Between the roll reducer of a robot and its forearm, 300 times a year, goes this part, which turns with both. From the reducer's output face, 110 mm across with a pilot of 69.95 mm by 2 mm, a fixed neck with a 113 mm bore reaches 20 mm forward; the forearm's root, 112 mm across, has its face at 21 mm, with an 84 mm pilot bore 5 mm deep and a 6 mm clocking pin 49 mm above the axis that stands out 8 mm. Twelve M4 screws of class 12.9 on a 102 mm circle, the first at 15°, run from the reducer into the forearm; a cable tube of 27.9 mm, with a 46 mm flange and two M3 screws on a 37 mm circle, is fitted from the front. The joint passes 98 N m of torque and 214 N m of bending at 5 to 40 °C.

The forearm's root would have only 0.5 mm of room all round in the neck's bore, so the hub is a slimmer spacer that reaches through. At 110 mm across it clears the bore by 1.5 mm all round, and at 21 mm long it holds the forearm 1 mm clear of the neck.

All its faces and pilots are round and share one axis, which makes it a turned piece; I use 6061-T6 bar. A 70 mm recess centres it on the reducer, and a pilot of 83.95 mm, 4 mm long, centres the forearm.

Bending adds 4 × 214 / (12 × 0.102) = 700 N to the worst screw. With 6 kN of preload each, friction passes 12 × 6,000 × 0.15 × 0.051 = 550 N m, well over 98.

The middle is turned out from both sides to a web 8.5 mm thick. It has a 28 mm hole for the tube and two M3 threads for its flange, which lies sunk in the front recess. A reamed hole takes the clocking pin.

The part in build123d (millimetres):

```python
"""Forearm hub. Its axis is y, forward is -y and z points up; the reducer's output face lies at y = -163."""

import math
from dataclasses import dataclass
from build123d import *

def polar(r, angle, centre=(0, 0)):
    return centre[0] + r * math.cos(math.radians(angle)), centre[1] + r * math.sin(math.radians(angle))


def ring(pcd, count, first=0, centre=(0, 0)):
    return [polar(pcd / 2, first + 360 * k / count, centre) for k in range(count)]


FOREARM_LENGTH = 640
STOCK = 3
FIT = 0.05
LEAD = 0.5
OVER = 1
PITCH = {3: 0.5, 4: 0.7, 5: 0.8, 6: 1, 8: 1.25, 10: 1.5, 12: 1.75, 16: 1.5}  # M16 is fine
TAP_DRILL = {3: 2.5, 4: 3.3, 5: 4.2, 6: 5, 8: 6.8, 10: 8.5, 12: 10.2, 16: 14.5}
CLEARANCE = {3: 3.4, 4: 4.5, 5: 5.5, 6: 6.6, 8: 9, 10: 11, 16: 18.5}
COUNTERBORE = {3: 6, 4: 8, 5: 10, 6: 11, 8: 15, 10: 18, 16: 30}
SUNK_HEAD = 2.24  # ISO 10642, times the thread
DOWEL = 6
DOWEL_LENGTH = 16
WAVE_OUT = -165
WAVE_OUT_D = 70
HUB_D, HUB_PILOT, HUB_PCD, J4_TUBE_FLANGE, J4_TUBE_PCD = 110, 84, 102, (46, 3), 37
J4_TUBE = (25, 28)  # the cable tube's bore, and the hole that takes the tube
ROOT_Y = 456
AXES = {"X": Vector(1, 0, 0), "Y": Vector(0, 1, 0), "Z": Vector(0, 0, 1)}


def spot(axis, at, u=0, v=0):
    """The point at a place along an axis; u and v are the other two coordinates, in the order x, y, z."""
    return Vector(*{"X": (at, u, v), "Y": (u, at, v), "Z": (u, v, at)}[axis])


def polygon(points):
    """A face through points (u, v); a third number rounds that corner."""
    with BuildSketch() as sketch:
        with BuildLine():
            Polyline([p[:2] for p in points], close=True)
        make_face()
        for u, v, radius in (p for p in points if len(p) == 3):
            fillet(sketch.vertices().sort_by_distance((u, v, 0))[0], radius)
    return sketch.sketch


def turned(axis, profile, centre=(0, 0)):
    """A profile of points (radius, place along the axis) revolved about that axis."""
    origin, radial = spot(axis, 0, *centre), spot(axis, 0, 1, 0)
    with BuildPart() as part:
        revolve(Plane(origin, x_dir=radial, z_dir=radial.cross(AXES[axis])) * polygon(profile), Axis(origin, AXES[axis]))
    return part.part


def stepped(start, *steps):
    """Profile points of diameters in a row; each step is (diameter, where it ends)."""
    ends = [start, *(end for _, end in steps)]
    return [(d / 2, z) for (d, end), begin in zip(steps, ends) for z in (begin, end)]


def lathe_profile(outside, bore=(), lead=LEAD, sharp_under=0):
    """The closed section of a turned piece, from its outside and bore, with a chamfer at each outer corner that has room for one."""
    bore = list(bore) or [(0, outside[0][1]), (0, outside[-1][1])]
    points = [*outside, *reversed(bore)]
    turn = math.copysign(1, outside[-1][1] - outside[0][1])
    section = []
    for before, here, after in zip([points[-1], *points], points, [*points[1:], points[0]]):
        back, ahead = Vector(*before) - Vector(*here), Vector(*after) - Vector(*here)
        square = abs(back.dot(ahead)) < 1e-9 and ahead.cross(back).Z * turn > 0
        if lead and square and 2 * here[0] > sharp_under and min(back.length, ahead.length) >= 3 * lead:
            section += [tuple(Vector(*here) + leg.normalized() * lead)[:2] for leg in (back, ahead)]
        else:
            section.append(here)
    return section


def cut(*solids):
    add(list(solids), mode=Mode.SUBTRACT)


@dataclass(frozen=True)
class Feature:
    """A machined feature: the way that its face looks ("+X"), and where that face lies."""
    way: str
    at: float

    @property
    def axis(self):
        return self.way[1]

    @property
    def sign(self):
        return 1 if self.way[0] == "+" else -1

    def down(self, depth):
        return self.at - self.sign * depth

    def place(self, point, depth=0):
        return Location(Plane(spot(self.axis, self.down(depth), *point), z_dir=AXES[self.axis] * self.sign))


@dataclass(frozen=True)
class Holes(Feature):
    """A pattern of holes. kind: "clear" for a screw of that size, "tap", "ream" or "drill"; sunk: depth of a counterbore; cone: countersunk; mouth: a chamfer."""
    points: list
    size: float
    depth: float
    kind: str = "clear"
    blind: bool = False
    sunk: float = 0
    cone: bool = False
    mouth: float = 0

    @property
    def d(self):
        return CLEARANCE[self.size] if self.kind == "clear" else self.size

    @property
    def drilled(self):
        """How deep the drill's full diameter goes."""
        return self.depth + (3 * PITCH[self.size] if self.kind == "tap" else 1 if self.kind == "ream" else 0) if self.blind else self.depth + OVER

    def cutters(self):
        steps = [(COUNTERBORE[self.size], -self.sunk)] if self.sunk else []
        if self.blind and self.kind == "tap":
            steps += [(self.d, -self.depth), (TAP_DRILL[self.size], -self.drilled)]
        else:
            steps += [(self.d, -self.drilled)]
        profile = stepped(0, *steps)
        if self.cone:
            head = SUNK_HEAD * self.size / 2
            profile[:1] = [(head, 0), (self.d / 2, self.d / 2 - head)]
        if self.mouth:
            profile[:1] = [*stepped(STOCK, (self.d + 2 * self.mouth, 0)), (self.d / 2, -self.mouth)]
        hole = turned("Z", [(0, profile[0][1]), *profile, (0, -self.drilled)])
        return [self.place(point) * hole for point in self.points]

    def threads(self):
        return [{"male": False, "d": self.size, "pitch": PITCH[self.size], "from": list(spot(self.axis, self.at, *p)), "to": list(spot(self.axis, self.down(self.depth), *p))} for p in self.points]


def tapped(way, at, points, size, depth, blind=True):
    return Holes(way, at, points, size, depth, "tap", blind)


def dowelled(way, at, points):
    return Holes(way, at, points, DOWEL, DOWEL_LENGTH / 2 + 1, "ream", True)


def machine(*setups):
    """Cuts the features of each set-up out of the piece that is being built."""
    for features in setups:
        for feature in features:
            cut(*feature.cutters())


HUB_REAR, HUB_FRONT, HUB_WEB = WAVE_OUT + 2, ROOT_Y - FOREARM_LENGTH, WAVE_OUT - 9
HUB_PROFILE = lathe_profile(stepped(HUB_REAR, (HUB_D, HUB_FRONT), (HUB_PILOT - FIT, HUB_FRONT - 4)), stepped(HUB_REAR, (WAVE_OUT_D, WAVE_OUT - LEAD), (J4_TUBE[1], HUB_WEB), (WAVE_OUT_D, HUB_FRONT - 4)))
ROOT_BOLTS, ROOT_DOWEL = ring(HUB_PCD, 12, 15), [polar(HUB_PCD / 2 - 2, 90)]
J4_TUBE_HOLES = Holes("-Y", HUB_WEB - J4_TUBE_FLANGE[1], ring(J4_TUBE_PCD, 2), 3, J4_TUBE_FLANGE[1])
HUB_TAPS = tapped("-Y", HUB_WEB, J4_TUBE_HOLES.points, 3, WAVE_OUT - HUB_WEB, blind=False)
ROOT_HOLES = Holes("+Y", HUB_REAR, ROOT_BOLTS, 4, HUB_REAR - HUB_FRONT)

with BuildPart() as hub:
    add(turned("Y", HUB_PROFILE))
    machine([HUB_TAPS, ROOT_HOLES, dowelled("-Y", HUB_FRONT, ROOT_DOWEL)])

result = hub.part
```
